This tube joins a robot's elbow to its wrist. Measure from the elbow's shoulder, against which the tube stands.

The elbow has a spigot 69.9 mm across and 28 mm long. The wrist fitting has one of the same diameter; its tip must come to rest at 206 mm, and it is 28.5 mm long up to the tube's end. Each spigot has two blind 4 mm cross holes, opposite each other, 14 mm from the tube's end. All four lie in one plane through the tube's axis. Pins 8 mm long will stand in them, and their positions may stray by 0.2 mm. On the wrist end lies a plastic ring, 72.3 mm inside and 76 mm outside, which has to stay centred.

Wires pass through. If the elbow joint pushes the tool against an obstacle, the elbow end sees up to 175 N m of bending. With 5 kg on the tool, the tube should add less than 0.1 mm of sag. 500 a year.

Sag decides the section. A 6061 tube of 76 x 4 mm, flush with the plastic ring, adds about 0.03 mm under 5 kg. Over the 70 mm seats, 175 N m gives 14.5 MPa, and up to three times that at the edge of a cross hole, which 6061-T6 bears easily.

The tube is sawn to 234.5 mm and both ends are bored to 70 mm, 28.5 mm deep. That leaves 0.05 mm all round the spigots for adhesive. At the elbow the end face stands on the shoulder, with 0.5 mm free beyond the spigot. At the wrist the spigot's tip stops on the seat's floor at 206 mm, which sets the forearm's length.

Four 4.4 mm holes meet the cross holes. Their extra 0.4 mm takes up the stray, and adhesive fills it round the pins. A step 0.5 mm high and 71.8 mm across centres the plastic ring. The tube is painted on the outside only. The seats, the end face at the elbow and the four holes are masked, because paint would fill the 0.05 mm gap and the adhesive would hold only to the paint.

CAD program (FreeCAD, mm):

```python
"""Forearm tube."""

import FreeCAD as App
import Part
from FreeCAD import Vector

WRIST_OFFSET = 102.5
FOREARM = 376
EDGE = 0.3  # broken edges
RING_T = 4.5  # the fixed black ring of a seam
SLIDER_SUNK, SLIDER_PLAY = 0.5, 0.5  # the rebate that centres a sliding ring, in the fixed ring or on the forearm tube

# Sizes of the small joint module. Z is its axis, from the output to the cap; X is the side port's axis.
nose_z = -44.5
port_x = 47.5
recess_d = 72
recess = 5
floor_x = port_x - recess
face_z = floor_x - WRIST_OFFSET
ring_z = nose_z - RING_T
slider_bore = recess_d + 0.3

FORE_TUBE_D = 76
FORE_TUBE_WALL = 4
FORE_BORE = FORE_TUBE_D - 2 * FORE_TUBE_WALL
ELBOW_END_X = 88
SPIGOT_L = 28
FORE_SEAT_D, FORE_SEAT_L = 70, SPIGOT_L + 0.5  # the tube's bored ends
CROSS_PIN_IN = 14  # from the tube's ends
CROSS_PIN_EYE = 4.4  # in the tube: its bond line takes up what two jigs stray
FORE_END_Z = ring_z - face_z  # from the keyhole face to the tube's end
FORE_TUBE_L = FOREARM - floor_x - FORE_END_Z - ELBOW_END_X


def chamfered(corners):
    """(diameter, z) or (diameter, z, chamfer) round a half section, as points on XZ with the chamfers cut."""
    points = [Vector(c[0] / 2, 0, c[1]) for c in corners]
    out = []
    for k, (corner, p) in enumerate(zip(corners, points)):
        beside = points[k - 1], points[(k + 1) % len(points)]
        out += [p + (q - p).normalize() * corner[2] for q in beside] if len(corner) > 2 else [p]
    return out


def half_section(corners):
    points = chamfered(corners)
    return Part.Face(Part.makePolygon(points + points[:1]))


def turned(corners, holes):
    piece = half_section(corners).revolve(Vector(0, 0, 0), Vector(0, 0, 1), 360)
    return piece.cut(holes)


def forearm_tube_section():
    end, guide = FORE_TUBE_L, slider_bore - SLIDER_PLAY
    return [(FORE_SEAT_D, 0, EDGE), (FORE_TUBE_D, 0, EDGE), (FORE_TUBE_D, end - SLIDER_SUNK, EDGE), (guide, end - SLIDER_SUNK), (guide, end, 0.1), (FORE_SEAT_D, end, EDGE),
            (FORE_SEAT_D, end - FORE_SEAT_L), (FORE_BORE, end - FORE_SEAT_L), (FORE_BORE, FORE_SEAT_L), (FORE_SEAT_D, FORE_SEAT_L)]


def forearm_tube_holes():
    """Two eyes at each end, across the tube. The forearm is bonded in a fixture that clocks its two couplings; the pins are potted
    in the tube's eyes with the same epoxy, so that they back the bond without straining it."""
    return [Part.makeCylinder(CROSS_PIN_EYE / 2, 2 * FORE_TUBE_D, Vector(0, -FORE_TUBE_D, z), Vector(0, 1, 0))
            for z in (CROSS_PIN_IN, FORE_TUBE_L - CROSS_PIN_IN)]


result = turned(forearm_tube_section(), forearm_tube_holes())
Part.show(result)
```
